This is the silver left end of a server bezel; it houses a latch and a lock slot. In mm: x outward from the bezel's centre, y from mid-height, z forward from the chassis.

- **Grille:** seam x 170.5 (|y| under 23), 189.5 beyond; bosses (167, ±19), (186, ±33), faces z 8.5; end wall x 168.0–169.7.
- **Ear strike:** x 215, 80 high, z 11–13.5.
- **Slider:** teeth 4 high, z 4.25–11, at y ±23.5, reaching x 220; 6 travel inward; finger grip 34 high at x 195; tongue 5 x 1, z 22.35–23.35.
- **Spring:** 6 diameter, axis z 7.25, seat x 172.2.
- **Lock slot:** 3 x 7 (+0.15/-0) at x 181, wall 2.5–4.
- **Steel plate in that wall:** 1 thick, holes 2.2 at y ±7.5.
- **Latch cover:** front z 4, sharing the 2.9 screws.

Loads: 150 N on the lock, 69 N per tooth. V-0, one mould slide, 100,000 yearly.

Most of this cap is set by what slides inside it. It is moulded in PC-ABS V-0, with one slide for the middle of the end recess and the tooth holes, then sprayed silver.

- **Lock wall:** 1.5 mm skin, a 1.3 mm groove for the tongue, then the 1 mm plate: 3.8 mm in all. Two moulded pegs are heat-staked over the plate.
- **End wall:** 2 mm thick, at x 214.5. The tooth holes are 4.5 mm high, 0.25 mm clear above and below. A pulled tooth bears on the hole's rear rim: 69 / (2 × 4) = 9 MPa.
- **Lip:** it passes 0.5 mm in front of the strike and covers the teeth. A 1.5 mm lead-in round the recess centres the cap on the ear.
- **Finger scoop:** its outer side is a ramp, so the fingertip slides down to the grip.
- **Joint to the grille:** four lugs take the screws. Two ribs straddle the end wall with 0.1 mm clearance and set the cap's position.

The part in CadQuery (millimetres):

```python
"""Left cap, drawn on the right with X outward and mirrored to negative X at the end. staked=False gives it as moulded, with straight pegs for the slot plate."""

import cadquery as cq
from math import hypot, radians, tan

WIDTH, HEIGHT = 440, 87  # 2U, between the ears of a 19 inch server
DEPTH = 25
WALL, SKIRT, RIB = 2, 1.5, 1.2  # face, rails and seams; walls round openings; small ribs
DRAFT = 2
RIB_DRAFT = 0.5
SCOOP_DRAFT = 3
PLAY = 0.25
FIT = 0.1
CROWN_Z, SHOULDER_Z, EDGE_R = 21.5, 17.5, 2.5  # depths, here and below
WEDGE_TIP_X, WEDGE_ROOT_Y, WEDGE_ANGLE = 31, 3.1, 6.7
FIELD_ROOT_Y, FIELD_ANGLE = 5.6, 7.4
SLIT_END_X, GROOVE_W, GROOVE_Z = 118.5, 1.4, 18
FLANK_LEDGE, FLANK_Z, FLANK_ANGLE = 0.7, 24, 40
RUN_OUT = 3  # how far a feature runs on into the opening that ends it
LATTICE_Z = 14  # where the gussets at the seam have their nominal thickness
END_RIB = 2.4  # the wall along the seam, at its root
PEG_D = 2
BRIDGE_X, SEAM_X, CREASE_X, END_Z, CORNER_R = 170.5, 189.5, 208, 15.5, 2
ARM, SCOOP_X, SCOOP_R, BLEND_R = 7.3, 189, 1, 0.4
RAMP_X, RAMP_FOOT_X, RAMP_FOOT_Z = 214, 206.5, 11
PORT_X, PORT_Y, PORT_RAMP_Z = 197, 36.5, 20
WEB_Z = 8.5  # back of the arms and skirts
END_WALL_X, LIP_Y, LIP_Z, LEAD_IN = 214.5, 40.5, 14, 1.5  # recess for the strike of the rack ear
POCKET_Y, POCKET_Z = (22.5, 38.5), 16.2  # cores out the lip where the arms and the ports' ramps end
TOOTH_L, CATCH_Z = 5.5, 11  # the latch's teeth, to the server maker's own sizes: they stay in when a pull bows the bezel
LUG_REACH, LUG_W, LUG_Z = 3.5, 6.4, 4
SCREWS = [(x - LUG_REACH, side * y) for side in (1, -1) for x, y in ((BRIDGE_X, 19), (SEAM_X, 33))]
CLEAR_D = 3.4
BOSS_D = 5.8
FLANGE_X, GUSSET_X, TENON_Z = SCREWS[0][0] - LUG_W / 2, 176, 12  # the cap laps behind the grille's end wall and straddles it
LOCK_X, LOCK_SLOT, LOCK_R = 181, (3.1, 7.1), 0.5
LOCK_WALL, ROOF_Z = 3.8, 23.5  # skin, the tunnel of the latch's tongue, and steel
SHEET = 1
PLATE = (8.5, 21)
PLATE_Z = DEPTH - LOCK_WALL
STAKE_Y = 7.5
STAKE_HEAD_D = 3.6
STAKE_HEAD_H = 1
TONGUE_W = 5
LEG_Y, LEG_W, TOOTH_W = 20.5, 6, 4
LEG_BACK_Z = LUG_Z + PLAY
TOOTH_Y = LEG_Y + LEG_W / 2
SPRING_D = 6
SEAT_X = 172.2
CRADLE_L = 2.4
SPRING_Z = LEG_BACK_Z + SPRING_D / 2
NEST_W, NEST_Z = SPRING_D + 2 * PLAY, SPRING_Z + SPRING_D / 2 + PLAY


def wedge_y(x):
    return WEDGE_ROOT_Y + x * tan(radians(WEDGE_ANGLE))


def field_y(x):
    return FIELD_ROOT_Y + x * tan(radians(FIELD_ANGLE))


def lean(height, angle=DRAFT):
    return height * tan(radians(angle))


def rectangle(x0, x1, y0, y1):
    return [(x0, y0), (x1, y0), (x1, y1), (x0, y1)]


def flipped(corners):
    return [(x, -y) for x, y in reversed(corners)]


def mirrored(corners):
    """A whole outline from its upper half."""
    return corners + flipped(corners)


def grown(corners, margin):
    """An outline with all its sides moved out by margin and its corners kept sharp."""
    sides = list(zip(corners, corners[1:] + corners[:1]))
    if sum(x0 * y1 - x1 * y0 for (x0, y0), (x1, y1) in sides) < 0:
        margin = -margin
    normals = []
    for (x0, y0), (x1, y1) in sides:
        length = hypot(x1 - x0, y1 - y0)
        normals.append(((y1 - y0) / length, (x0 - x1) / length))
    moved = []
    for (x, y), (ax, ay), (bx, by) in zip(corners, normals[-1:] + normals[:-1], normals):
        reach = margin / (1 + ax * bx + ay * by)
        moved.append((x + reach * (ax + bx), y + reach * (ay + by)))
    return moved


def trapezium(x0, x1, margin=0):
    """The wedge's outline from x0 to x1, widened by margin."""
    return mirrored([(x, wedge_y(x) + margin) for x in (x0, x1)])


def seam(far_x):
    """All that lies between the seam of cap and grille and far_x."""
    return mirrored([(BRIDGE_X, wedge_y(BRIDGE_X)), (SEAM_X, wedge_y(SEAM_X)), (SEAM_X, HEIGHT), (far_x, HEIGHT)])


def prism(corners, back, front, angle, at=DEPTH, radius=0, grow=0):
    """A drafted extrusion that has its outline at height `at`; a positive angle narrows it toward the front."""
    outlines = []
    for z in (back, front):
        flare = lean(at - z, angle)
        outline = cq.Wire.makePolygon([cq.Vector(x, y, z) for x, y in grown(corners, grow + flare)], close=True)
        if radius:
            outline = outline.fillet2D(radius + flare, outline.Vertices())
        outlines.append(outline)
    return cq.Workplane(obj=cq.Solid.makeLoft(outlines, True))


def profile(corners, shrink=0):
    """An outline in X and Z, drawn through the whole height."""
    return cq.Workplane("XZ").polyline(grown(corners, -shrink)).close().extrude(HEIGHT, both=True)


def face_form(inside):
    """The right half of the face as a solid block; inside: the room that the walls leave in it."""
    wall, skirt = inside * WALL, inside * SKIRT
    rail, shoulder = HEIGHT / 2 - wall, (HEIGHT / 2 - wall - lean(SHOULDER_Z - wall), SHOULDER_Z - wall)
    start, end = SLIT_END_X - RUN_OUT, PORT_X + RUN_OUT  # flanks and grooves run from the slits to the ports
    wedge, flanks = trapezium(WEDGE_TIP_X + wall - skirt, WIDTH / 2 - RUN_OUT), trapezium(start, end, FLANK_LEDGE)
    groove = [(start, field_y(start)), (end, field_y(end)), (end, field_y(end) - GROOVE_W), (start, field_y(start) - GROOVE_W)]
    form = (
        cq.Workplane("YZ")
        .moveTo(-rail, 0)
        .lineTo(rail, 0)
        .lineTo(*shoulder)
        .threePointArc((0, CROWN_Z - wall), (-shoulder[0], shoulder[1]))
        .close()
        .extrude(WIDTH / 2)
        .edges("|X")
        .edges(">Z")
        .fillet(EDGE_R - wall)
    )
    form = form.union(prism(wedge, WEB_Z, DEPTH - wall, DRAFT, grow=-skirt))
    form = form.union(prism(flanks, GROOVE_Z - wall, FLANK_Z - wall, FLANK_ANGLE, FLANK_Z - wall, grow=-skirt))
    for corners in (groove, flipped(groove)):
        form = form.cut(prism(corners, GROOVE_Z - wall, DEPTH, -DRAFT, grow=skirt))
    return form


def scoop(corners, ramp_z, inside, angle, radius=0):
    """An opening in the cap whose outer side is a ramp that falls from ramp_z."""
    ramp = [(RAMP_FOOT_X - lean(RAMP_FOOT_Z + DEPTH), -DEPTH), (RAMP_FOOT_X, RAMP_FOOT_Z), (RAMP_X, ramp_z), (WIDTH, ramp_z), (WIDTH, -DEPTH)]
    opening = prism(corners, WEB_Z, DEPTH, -angle, radius=radius, grow=inside * SKIRT)
    return opening.cut(profile(ramp, inside * WALL))


def bevel(shrink):
    """All that lies behind the cap's face and its bevel from the crease to the end."""
    run, fall = WIDTH / 2 - lean(END_Z) - CREASE_X, DEPTH - END_Z
    return profile([(0, -DEPTH), (CREASE_X + 2 * run, -DEPTH), (CREASE_X + 2 * run, DEPTH - 2 * fall), (CREASE_X, DEPTH), (0, DEPTH)], shrink)


def cap_form(inside):
    """The cap as a block with its openings sunk in; inside: the room behind, open toward the grille."""
    port = [(PORT_X, wedge_y(PORT_X)), (WIDTH / 2, wedge_y(WIDTH / 2)), (WIDTH / 2, PORT_Y), (PORT_X, PORT_Y)]
    form = face_form(inside).intersect(bevel(inside * WALL))
    form = form.cut(prism(seam(-1), inside * WEB_Z, DEPTH, -DRAFT, grow=inside * WALL))
    for corners in (port, flipped(port)):
        form = form.cut(scoop(corners, PORT_RAMP_Z, inside, DRAFT))
    if inside:
        form = form.cut(scoop(trapezium(SCOOP_X + RUN_OUT, WIDTH / 2, -ARM), END_Z, inside, SCOOP_DRAFT))  # no wall where the grip passes
        return form.intersect(
            profile([(BRIDGE_X - 2 * LUG_W, 0), (END_WALL_X - WALL, 0), (END_WALL_X - WALL - lean(DEPTH, RIB_DRAFT), DEPTH), (FLANGE_X, DEPTH)])
        )
    form = form.cut(scoop(trapezium(SCOOP_X, WIDTH / 2 + RUN_OUT, -ARM), END_Z, inside, SCOOP_DRAFT, SCOOP_R))
    form = form.intersect(prism(rectangle(0, WIDTH / 2, -HEIGHT / 2, HEIGHT / 2), 0, DEPTH, DRAFT, 0, CORNER_R))
    return form.faces(">Z").edges().fillet(BLEND_R)


def under_lip(y, reach):
    """All that lies behind the cap's lip, to y above and below the middle."""
    block = prism(rectangle(-y, y, -WALL, LIP_Z), 0, reach, -DRAFT, LEAD_IN)
    plane = cq.Plane(origin=(END_WALL_X - LEAD_IN, 0, 0), xDir=(0, 1, 0), normal=(1, 0, 0))
    return cq.Workplane(obj=block.val().moved(cq.Location(plane)))


def recess():
    """The room for the ear's strike, with a lead-in round its back edge and two pockets in the lip."""
    outline, pocket = rectangle(END_WALL_X, WIDTH, -LIP_Y, LIP_Y), rectangle(END_WALL_X, WIDTH, *POCKET_Y)
    room = (
        prism(outline, 0, END_Z, RIB_DRAFT, CATCH_Z)
        .union(prism(outline, 0, LEAD_IN, 45, LEAD_IN))
        .intersect(under_lip(HEIGHT, 2 * TOOTH_L))
    )
    for corners in (pocket, flipped(pocket)):
        room = room.union(prism(corners, CATCH_Z, POCKET_Z, RIB_DRAFT, CATCH_Z).intersect(bevel(WALL)))
    return room


def seam_joint(lug_z):
    """Between a cap's inner lugs: the seam wall runs on to their back, and a flange with a tenon takes the grille's end wall."""
    flare, y = lean(DEPTH - WEB_Z), SCREWS[0][1]
    wall_x, tenon_y = BRIDGE_X - PLAY - END_RIB + lean(DEPTH - WEB_Z, RIB_DRAFT), y - BOSS_D / 2 - FIT
    gusset = rectangle(BRIDGE_X + PLAY, GUSSET_X, y - LUG_W / 2, y - LUG_W / 2 + RIB)
    joint = (
        prism(trapezium(BRIDGE_X, GUSSET_X), lug_z, WEB_Z, -RIB_DRAFT, WEB_Z, grow=flare)
        .cut(prism(trapezium(BRIDGE_X, SEAM_X), lug_z, WEB_Z, RIB_DRAFT, WEB_Z, grow=flare - WALL))
        .union(prism(rectangle(FLANGE_X, BRIDGE_X, LUG_W / 4 - y, y - LUG_W / 4), WEB_Z - WALL, WEB_Z, -RIB_DRAFT, WEB_Z))
    )
    for x0, x1 in ((wall_x - FIT - SKIRT, wall_x - FIT), (BRIDGE_X - flare - PLAY + FIT, BRIDGE_X + PLAY)):
        joint = joint.union(prism(rectangle(x0, x1, -tenon_y, tenon_y), WEB_Z, TENON_Z, DRAFT, WEB_Z))
    for corners in (gusset, flipped(gusset)):
        joint = joint.union(prism(corners, lug_z, DEPTH - WALL, -RIB_DRAFT, LATTICE_Z))
    return joint


def cap_shell(lug_z):
    """The cap without what holds the spring, the teeth and the slot plate; its lugs reach back to lug_z."""
    skirt_x = SEAM_X - lean(DEPTH - WEB_Z)
    foot = rectangle(skirt_x, skirt_x + WALL, LEG_Y + LEG_W + PLAY, HEIGHT / 2 - WALL / 2)  # guides the slider, and ties a corner lug to the wall
    braces = [rectangle(SEAM_X, PORT_X - PLAY, y - RIB / 2, y + RIB / 2)  # and to the port's wall
              for _, lug_y in SCREWS[1::2] for y in (lug_y - (LUG_W - RIB) / 2, lug_y + (LUG_W - RIB) / 2)]
    outlines = []
    for z in (lug_z, WEB_Z):
        shrink = lean(WEB_Z - z, RIB_DRAFT)
        r, reach = LUG_W / 2 - shrink, LUG_REACH - shrink
        outlines.append(
            cq.Workplane("XY", origin=(0, 0, z))
            .moveTo(0, -r)
            .lineTo(reach, -r)
            .lineTo(reach, r)
            .lineTo(0, r)
            .threePointArc((-r, 0), (0, -r))
            .close()
            .val()
        )
    lug = cq.Workplane(obj=cq.Solid.makeLoft(outlines, True))
    cap = cap_form(False).cut(cap_form(True)).cut(recess()).union(seam_joint(lug_z))
    for x, y in SCREWS:
        cap = cap.union(lug.translate((x, y, 0)))
    for corners in (foot, flipped(foot)):
        cap = cap.union(prism(corners, lug_z, WEB_Z, -RIB_DRAFT, WEB_Z))
    for corners in braces:
        cap = cap.union(prism(corners, lug_z, SHOULDER_Z, -RIB_DRAFT, WEB_Z))
    holes = (
        cq.Workplane("XY", origin=(0, 0, lug_z))
        .pushPoints(SCREWS)
        .circle(CLEAR_D / 2)
        .extrude(WEB_Z - lug_z, taper=RIB_DRAFT)
    )
    return cap.cut(holes)


def tooth_holes(reach):
    """The two holes in the left end wall, drawn on the right."""
    return (
        cq.Workplane("XY", origin=(END_WALL_X - WALL - PLAY, 0, LUG_Z))
        .pushPoints([(0, -TOOTH_Y), (0, TOOTH_Y)])
        .box(reach, TOOTH_W + 2 * PLAY, CATCH_Z + PLAY - LUG_Z, centered=(False, True, False))
    )


staked = True

cheek_y, seat_z = (NEST_W + RIB) / 2, PLATE_Z + SHEET
cap = cap_shell(LUG_Z).cut(tooth_holes(2 * WALL))

# the spring's cradle: a seat, a rib in front of the spring and one on each side
cap = cap.union(prism(rectangle(BRIDGE_X + PLAY, SEAT_X, -cheek_y, cheek_y), LUG_Z, DEPTH - WALL, -RIB_DRAFT, NEST_Z))
for y, x, back in ((-cheek_y, GUSSET_X, LUG_Z), (0, SEAT_X + CRADLE_L, NEST_Z), (cheek_y, GUSSET_X, LUG_Z)):
    cap = cap.union(prism(rectangle(BRIDGE_X + PLAY, x, y - RIB / 2, y + RIB / 2), back, DEPTH - WALL, -RIB_DRAFT, NEST_Z))

# the slot plate lies on two low ribs and a pad, through which the tongue's groove runs
for y, width in ((-STAKE_Y, RIB), (0, NEST_W + 2 * RIB), (STAKE_Y, RIB)):
    cap = cap.union(prism(rectangle(GUSSET_X, LOCK_X + PLATE[0] / 2, y - width / 2, y + width / 2), seat_z, DEPTH - WALL, 0))
cap = cap.cut(prism(rectangle(GUSSET_X, SCOOP_X + RUN_OUT, -TONGUE_W / 2 - 2 * PLAY, TONGUE_W / 2 + 2 * PLAY), seat_z, ROOF_Z, 0))
cap = cap.cut(
    cq.Workplane("XY", origin=(LOCK_X, 0, DEPTH - LOCK_WALL))
    .rect(*LOCK_SLOT)
    .extrude(LOCK_WALL)
    .edges("|Z")
    .fillet(LOCK_R)
)

peg_l = LOCK_WALL - WALL + STAKE_HEAD_H * (1 if staked else (STAKE_HEAD_D / PEG_D) ** 2)
for y in (-STAKE_Y, STAKE_Y):
    cap = cap.union(
        cq.Workplane(obj=cq.Solid.makeCone(PEG_D / 2 - lean(peg_l, RIB_DRAFT), PEG_D / 2, peg_l, cq.Vector(LOCK_X, y, DEPTH - WALL - peg_l)))
    )
    if staked:
        cap = cap.union(
            cq.Workplane("XY", origin=(LOCK_X, y, PLATE_Z - STAKE_HEAD_H)).circle(STAKE_HEAD_D / 2).extrude(STAKE_HEAD_H)
        )

result = cap.mirror("YZ")
```
